A cover keeps a soft septum on a 96-well plate while sixteen 0.8 mm tips pass in and out at 9 mm pitch, and two springs press on it with up to about 17 N. Take the centre of the septum's top as datum: the plate's sides stand at ±41 mm, starting 1.6 mm down, and the plate base offers a rim at ±66.35 mm lengthwise whose underside is 17.95 mm down. The deck's surface lies 21.95 mm down, the next stack is 94 mm away sideways, and users fit the cover by hand; 800 a year are needed, plus spares.

Users snap this on and off, so I want hooks that bend easily and return. Polycarbonate suits that, and 800 a year plus spares can pay for an injection mould.

The plate is 90 × 136.7 × 2 mm, which leaves 4 mm to the next stack. Its 96 holes of 5.2 mm clear the tips. Four short ribs locate it on the sample plate with 0.2 mm of play on each side.

Two arms, about 30 mm wide, hook 0.6 mm under the base's rim. They taper from 1.6 mm at the root to 1.5 mm at the hook. With a fixed root, bending strain would be about 1.5 × 1.6 × 0.6 / 18² = 0.44%. But the window above each hook leaves the arm hanging from a strip 1.6 × 2 mm, which twists in the free 1 mm at each end. Strip and arm share a turn of 0.6 / 18 = 0.033 rad. With their radii, the strip's two ends give about 2700 N mm/rad and the arm 3500, so the moment is 0.033 / (1/2700 + 1/3500) = 50 N mm, or 25 at each end. That makes 25 / (0.22 × 2 × 1.6²) = 22 MPa in shear, against about 35 at yield, so the hooks still return. This peaks at the window's corners and where the arm's sides meet the strip. Left sharp, both may crack with use, so I round them to 0.5 mm. That keeps the peak to about 1.3 × 22 = 29 MPa, still below yield. The arms end 1 mm above the deck.

A window above each hook lets a blade in the mould form its ledge, so the tool needs no side slides.

CAD program (CadQuery, mm):

```python
"""Plate retainer."""

import cadquery as cq

WELL = 9
NEST = (86.1, 128.3)
PLATE_HEIGHT = 14.35
MAT = 1.6
HOOK_Y, HOOK_Z = NEST[1] / 2 + 2.3, -(MAT + PLATE_HEIGHT + 2)

hook, arm = HOOK_Z, HOOK_Y
clip = (
    cq.Workplane("YZ")
    .polyline([(arm + 0.3, 0), (arm, hook), (arm - 0.7, hook), (arm - 0.65, hook - 0.6), (arm + 0.4, hook - 3), (arm + 1.4, hook - 3), (arm + 1.9, 0)])
    .close()
    .extrude(16, both=True)
)
taper = (
    cq.Workplane("XZ")
    .moveTo(-15.5, 0)
    .threePointArc((-15.15, -0.15), (-15, -0.5))  # 0.5 mm radius where the arm's side meets the strip
    .lineTo(-14, hook - 3)
    .lineTo(14, hook - 3)
    .lineTo(15, -0.5)
    .threePointArc((15.15, -0.15), (15.5, 0))
    .close()
    .extrude(-80)
)
clip = clip.intersect(taper)

retainer = (
    cq.Workplane("XY")
    .rect(90, 2 * arm + 3.8)
    .extrude(2)
    .edges("|Z")
    .fillet(4)
    .faces(">Z")
    .workplane(origin=(0, 0, 0))
    .pushPoints([(0, -(arm - 1.35)), (0, arm - 1.35)])
    .rect(32, 3.3)
    .cutThruAll()  # window over the hook
    .edges(cq.selectors.BoxSelector((-17, -67, 0.5), (17, 67, 1.5)))
    .fillet(0.5)  # the strip's twisting peaks at the window's corners
    .rarray(WELL, WELL, 8, 12)
    .circle(2.6)
    .cutThruAll()
)

# locates on the plate
tabs = cq.Workplane("XY").rarray(2 * 42.1, 2 * 42, 2, 2).rect(1.8, 24).extrude(-3)

result = retainer.union(tabs).union(clip).union(clip.mirror("XZ"))
```
